Suction bars hang from the cross beams of a panel gripper, and at each crossing one of these pieces joins the two. Its centre lies under an M8 thread in a beam 40 mm wide. Two posts, 22 mm across and 15 high, stand below it at 38 mm either side of that centre, square to the beam, and M8 cap screws pass down through them into the bar. Each crossing carries about 5 kg, tripled in a hard stop. The screws into the bar must be reachable from above with the beam in place. There are four to a gripper: 1,600 a year.

The beam crosses the middle, so the piece has to reach out on both sides of it. I make it a flat bar of 6061-T6, 110 by 40 by 10 mm, with 8 mm corners.

Three 9 mm holes lie in line at 38 mm pitch. The middle screw enters the beam from below before the suction bar is offered up, and its 8 mm head then stays within the posts' 15 mm. The outer screws go in from above, where their heads clear the beam's side by 11 mm, so a bar can be taken off without touching the frame.

In a hard stop each post pulls with about 75 N at 38 mm. Across the middle hole, 31 mm of width and 10 of thickness give under 6 MPa. It is laser-cut, tumbled and powder-coated.

The model, in CadQuery:

```python
"""Hanger."""

import cadquery as cq

CLEAR = {3: 3.2, 4: 4.5, 5: 5.5, 6: 6.6, 8: 9, 10: 11, 12: 13.5, 16: 17.5, 20: 22, 24: 26}

HANGER = (40, 110, 10)
POST_PITCH = 76

result = (
    cq.Workplane("XY")
    .box(*HANGER, centered=(True, True, False))
    .edges("|Z")
    .fillet(8)
    .faces(">Z")
    .workplane(origin=(0, 0, HANGER[2]))
    .pushPoints([(0, -POST_PITCH / 2), (0, 0), (0, POST_PITCH / 2)])
    .hole(CLEAR[8])
)
```
